A steel strip, 47 mm wide and 0.1 thick, seals the top of a linear module and must be carried over the moving carriage; this part is what it slides on, at up to 250 mm/s. From the carriage's middle and the module's underside, the seat is a steel deck at z 66.5, 76 mm long, between bars 53 mm apart, with M3 threads at x 22, y 8 and at x −22, y −8. The strip's underside runs level at z 69 over the middle, falls at 21° from about x ±35.5 with bends of 30 mm radius, and is down at z 60, the top of the fixed covers, near x ±59; 1,500 are to be made each year, for clean rooms.

The strip rubs here on every stroke, and oil on its outside isn't wanted in a clean room, so the saddle is moulded acetal, which slides dry on steel. It is parted along its underside, which keeps the parting line off the sliding face.

The top follows the strip's path, with the 30 mm bends. At 100 mm long, it carries the strip down both slopes past the deck's ends. The section is about 2.5 mm, but the falling slope thins it to about 1.3 mm at the deck's ends. Beyond the deck the underside steps down and hooks over the steel with 0.4 mm of play at each end. This sets the saddle only roughly, ready for its screws; their countersunk heads then centre it, and the hooks stay clear of the steel.

It is 44 mm wide, so it fits between the bars and the strip's edges overhang by 1.5 mm. The countersinks are 0.2 mm deeper than the M3 heads need, which keeps the heads off the strip.

CAD program (CadQuery, mm):

```python
"""Strip saddle."""

import math
import cadquery as cq

CLEAR = {3: 3.4, 4: 4.5}
SINK_D = 6.72
TOP_Z = 60
WAVE_H, WAVE_FOOT, WAVE_ANGLE, WAVE_R = 9, 59, 21, 30  # the strip's wave inside the carriage
WAVE_CREST = WAVE_FOOT - WAVE_H / math.tan(math.radians(WAVE_ANGLE))
SLIDER_L = 76
DECK_Z = 66.5
SADDLE_L, SADDLE_W, SADDLE_T, SADDLE_PLAY, SADDLE_SINK = 100, 44, 2.5, 0.4, 0.2
SADDLE_SCREWS = [(s * 22, s * 8) for s in (-1, 1)]  # over the M3 threads in the deck
SLIDE_PLAY = 0.03


def both(half):
    """A whole outline from its half at positive first coordinates."""
    return [*half, *((-a, b) for a, b in reversed(half))]


def saddle_side():
    """Half of the side view of the saddle: the underside of the strip's wave, hooked over the slider's ends."""
    end, tip = SLIDER_L / 2 + SADDLE_PLAY, SADDLE_L / 2
    slope = math.tan(math.radians(WAVE_ANGLE))
    crest, top = WAVE_CREST - SLIDE_PLAY, TOP_Z + WAVE_H - SLIDE_PLAY
    level = lambda x: top - (x - crest) * slope
    half = [(end, DECK_Z), (end + 0.2, level(end) - SADDLE_T - 0.5), (tip, level(tip) - SADDLE_T), (tip - 0.1, level(tip - 0.1)), (crest, top)]
    return half


saddle = (
    cq.Workplane("XZ", origin=(0, SADDLE_W / 2, 0))
    .polyline(both(saddle_side()))
    .close()
    .extrude(SADDLE_W)
    .edges("|Y and >Z")
    .fillet(WAVE_R)
    .copyWorkplane(cq.Workplane("XY", origin=(0, 0, TOP_Z + WAVE_H)))
    .pushPoints(SADDLE_SCREWS)
    .cskHole(CLEAR[3], SINK_D + 2 * SADDLE_SINK, 90)
)

result = saddle
```
